A robot joint's cap has to keep out dust and splashes in a greenhouse (IP54), yet come off for service.

The joint is a round barrel, 116 mm outside and 100 mm inside, cut off at 13 degrees to its cross-section. On the high side a slot widens the opening to 52 mm from the axis, and to 52.4 mm at the slot's rounded corners. The cap's rim is 2.5 mm thick and lies 0.2 mm inside the barrel's outline. Screw bosses carry the cap and fix the gap between the two faces at 1 mm; the screws lie inside the opening. The castings are not perfectly flat.

Needed: the seal for this gap, 120 a year. It must stay in place when the cap is lifted.

Because the bosses fix the gap, the seal must fill it without pushing the cap up. Closed-cell foam does that and follows uneven castings. It is 1.5 mm thick when free, so the 1 mm gap squeezes it by a third.

A slanting cut through a round barrel is an ellipse, so the ring is one too: 118.4 x 115.4 mm outside. It is 4.5 mm wide, which covers the cap's 2.5 mm rim with room for misplacement and still stays 0.8 mm clear of the slot's corners.

The foam is self-adhesive and sticks to the barrel, so it stays there when the cap comes off. Laser cutting from sheet needs no die.

The model, in FreeCAD:

```python
"""Large cap gasket."""

import math
import FreeCAD as App
import Part
from FreeCAD import Vector

SEAM_SLOPE = 13
GASKET_T = 1.5
CAP_R = 58

stretch = 1 / math.cos(math.radians(SEAM_SLOPE))


def oval(inset):
    r = CAP_R - inset
    rim = Part.Ellipse(Vector(0, 0, 0), r * stretch, r).toShape()
    return Part.Face(Part.Wire([rim])).extrude(Vector(0, 0, GASKET_T))


gasket = oval(0.3).cut(oval(4.8))

result = gasket
Part.show(result)
```
